Please design the body of a vacuum centring ring with a filter; we make 1,500 a year. Heights are from the lower flange's face.

- Flanges: faces at 0 and 3.9 mm, stopping on your part. Each has a recess 70 mm in diameter, 4.5 mm deep.
- O-ring: 72.39 x 5.33 mm, centred at 1.95 mm, to be stretched 1 to 5%.
- Filter disc 64.2 x 1.7 mm, with a cover grid 64.2 x 0.5 mm on top. Both go in from above.
- Retainer: an open ring of 3 mm round spring wire, 69 mm outside when free, closing to 64.5 mm at the least. It must press the pack down without play, though the stack may be 0.2 mm thin, and come out with a pick.

The pack pushes down with 453 N or up with 490 N. Leave an opening of at least 55 mm. Vacuum inside, no trapped gas, baking at 150 °C.

This is a round part with close fits, so I turn it from 304 hollow bar, which stays clean in vacuum and resists scarring by the wire. Bore, groove and upper spigot come from one chucking.

The web is 3.9 mm thick and the spigots 69.8 mm, 0.2 mm under the recess. They are 2.05 and 4.05 mm high; the taller one makes room for the pack. A hollow rim with a 74.3 mm root stretches the O-ring by 2.6%.

The disc drops into a 64.5 mm counterbore and laps a 1.6 mm thick shoulder by 1.1 mm, round a 62 mm bore. Above it, the groove's upper flank slopes at 30° to the face, so the wire's outward spring pushes the pack down. The 67.4 mm root leaves it 0.25 mm of downward travel.

A 20° taper from 66 mm closes the wire on its way in. Two milled notches, 3.5 mm wide, admit the pick and vent the groove.

The part in CadQuery (millimetres):

```python
"""Inner ring. Z = 0 is the lower spigot's end, 2.05 below the lower flange's face; the upper flange is towards +Z."""

import cadquery as cq
from math import cos, radians, tan

SPIGOT_D = 69.8  # enters the 70 x 4.5 recess of an ISO 1609 DN 63 flange
WEB_T = 3.9  # ISO 1609: the metal stop between the flanges
WEB_D = 75.5
LOWER_SPIGOT_H = 2.05  # ISO 1609
UPPER_SPIGOT_H = 4.05  # taller than the standard's, but clear of the recess's floor
LEAD_IN = 1.5  # chamfer round the upper spigot
EDGE = 0.3  # broken edges of the lower spigot
CLEAR_D = 62
BORE_D = 64.5
MOUTH_D, ENTRY = 66, 20  # taper, degrees a side: takes the pinched snap ring and closes it to the bore
SHOULDER_T = 1.6
SEAT_D = 74.3  # root of the O-ring's seat
SEAT_R = 2.7
WEDGE = 30  # the groove's upper flank, to the face: drives the wire onto the discs and locks it there
TAKE_UP = 0.25  # the wire can slide so much further down that flank onto thin discs
NOTCH_D, NOTCH_CIRCLE = 3.5, 65  # two notches let a pick behind the wire
NOTCH_DEPTH = 5.5
FILTER_T = 1.7
GRID_T = 0.5
WIRE = 3
SNAP_D = 63.5  # centre line as fitted: the wire stands 1 into its groove
WEB_TOP = LOWER_SPIGOT_H + WEB_T
MID_Z = LOWER_SPIGOT_H + WEB_T / 2
HEIGHT = WEB_TOP + UPPER_SPIGOT_H
ENTRY_H = (MOUTH_D - BORE_D) / 2 / tan(radians(ENTRY))
GRID_Z = SHOULDER_T + FILTER_T
SNAP_Z = GRID_Z + GRID_T + WIRE / 2
SLOPE = tan(radians(WEDGE))
GROOVE_D = round(SNAP_D + WIRE + 2 * TAKE_UP / SLOPE, 1)
GROOVE_BOTTOM = GRID_Z + GRID_T - TAKE_UP
GROOVE_TOP = SNAP_Z + WIRE / 2 / cos(radians(WEDGE)) - (BORE_D - SNAP_D) / 2 * SLOPE
FLANK_FOOT = GROOVE_TOP - (GROOVE_D - BORE_D) / 2 * SLOPE

clear, bore, root, spigot, web = CLEAR_D / 2, BORE_D / 2, GROOVE_D / 2, SPIGOT_D / 2, WEB_D / 2
ring = (
    cq.Workplane("XZ")
    .polyline([
        (clear + EDGE, 0), (spigot - EDGE, 0), (spigot, EDGE), (spigot, LOWER_SPIGOT_H),
        (web, LOWER_SPIGOT_H), (web, WEB_TOP), (spigot, WEB_TOP), (spigot, HEIGHT - LEAD_IN),
        (spigot - LEAD_IN, HEIGHT), (MOUTH_D / 2, HEIGHT), (bore, HEIGHT - ENTRY_H),
        (bore, GROOVE_TOP), (root, FLANK_FOOT), (root, GROOVE_BOTTOM), (bore, GROOVE_BOTTOM),
        (bore, SHOULDER_T), (clear, SHOULDER_T), (clear, EDGE),
    ])
    .close()
    .revolve(360, (0, 0, 0), (0, 1, 0))
)
seat = (
    cq.Workplane("XZ")
    .moveTo(SEAT_D / 2 + SEAT_R, MID_Z)
    .circle(SEAT_R)
    .revolve(360, (0, 0, 0), (0, 1, 0))
)
notches = (
    cq.Workplane("XY", origin=(0, 0, HEIGHT))
    .polarArray(NOTCH_CIRCLE / 2, 0, 360, 2)
    .circle(NOTCH_D / 2)
    .extrude(-NOTCH_DEPTH)
)

result = ring.cut(seat).cut(notches)
```
